To make a gripper's three jaws move together, this crank turns 64° on a fixed 8.01 mm centre pin and holds three pressed 5 mm pins at 10.5 mm radius, 120° apart, each for a 5.5 mm thick link with an 8.5 mm eye. With heights from the floor of its pocket, it runs on a washer 0.5 mm thick, the links lie at 6.97 mm, the centre pin ends at 12.8 mm, and a cover closes the pocket at 13 mm; the pocket's walls come to 15.5 mm from the centre. Level with the crank, the feet of the closed jaws come in to 13 mm from the centre, each notched to a radius of 5 mm about the crank pin next to it. In the worst case one link pulls with 935 N against 468 N in each of the others, which puts 1.4 kN on the centre pin. Play at the centre spoils the centring of the work, the pocket is greased, and 300 are needed a year.

Three pins at one radius suggest a triangle with round corners. Corners of 4.5 mm radius leave 2 mm of steel around each pressed pin and sweep a radius of 15 mm, 0.5 mm inside the pocket's walls. They clear the notches in the closed jaws' feet by 0.5 mm too; a round plate of that radius would strike the feet. The plate is 6.47 mm thick, so its top is level with the links' seat.

The links pull 9.2 mm above the crank's underside, well above the plate. A hub therefore rises between them to 12.3 mm, so the bearing on the centre pin reaches past the load's height. The hub is 11 mm across and clears the link eyes by 0.75 mm; it stops 0.2 mm under the cover. Since it stands on one side only, the crank can't go in upside down.

16MnCr5 is milled from bar, case hardened and ground on the underside and in all four bores. The centre bore is 8.02 mm, for 0.01 mm of play.

CAD program (CadQuery, mm):

```python
"""Synchronizer. Hub and pins stand on its top, so it can't go in upside down.

It is drawn up from its underside, which runs 0.5 above the pocket's floor.
GUIDE_FLOOR is that floor's height above the gripper's mounting face; the other heights in the body count from there too.
"""

import cadquery as cq

LINK_PIN_PRESS = 0.015
HEIGHT = 60
EDGE = 0.3
GUIDE_FLOOR, GUIDE_ROOF = 44, 51
FOOT_PLAY = 0.04
COVER_T = 3
COVER_Z = HEIGHT - COVER_T
STEP_R = 0.5  # in the corner between plate and hub
FOOT_TOP = GUIDE_ROOF - 3 * FOOT_PLAY / 4
CRANK_R = 10.5
PIVOT_PLAY = 0.01  # each bore is ground to suit its pin; the work is centred within 0.05
LINK_PIN_D = 5
CENTRE_PIN_D = 8
CENTRE_PIN_OVER = 0.01
WASHER_T = 0.5
SYNC_TIP_R, SYNC_HUB_D, SYNC_FLOAT = 4.5, 11, 0.2
SYNC_BORE = CENTRE_PIN_D + CENTRE_PIN_OVER + PIVOT_PLAY
SYNC_Z = GUIDE_FLOOR + WASHER_T
SYNC_T, SYNC_H = FOOT_TOP - SYNC_Z, COVER_Z - SYNC_FLOAT - SYNC_Z


plan = cq.Workplane("XY").polygon(3, 2 * (CRANK_R + 2 * SYNC_TIP_R))
crank = (
    plan.extrude(SYNC_T)
    .edges("|Z")
    .fillet(SYNC_TIP_R)
    .union(cq.Workplane("XY").circle(SYNC_HUB_D / 2).extrude(SYNC_H))
    .edges(cq.selectors.NearestToPointSelector((0, 0, SYNC_T)))
    .fillet(STEP_R)
    .cut(cq.Workplane("XY").circle(SYNC_BORE / 2).extrude(SYNC_H))
    .faces("<Z or >Z")
    .edges()
    .chamfer(EDGE)
    .copyWorkplane(cq.Workplane("XY", origin=(0, 0, SYNC_T)))
    .polarArray(CRANK_R, 0, 360, 3)
    .cskHole(LINK_PIN_D - LINK_PIN_PRESS, LINK_PIN_D + 2 * EDGE, 90)
)

result = crank
```
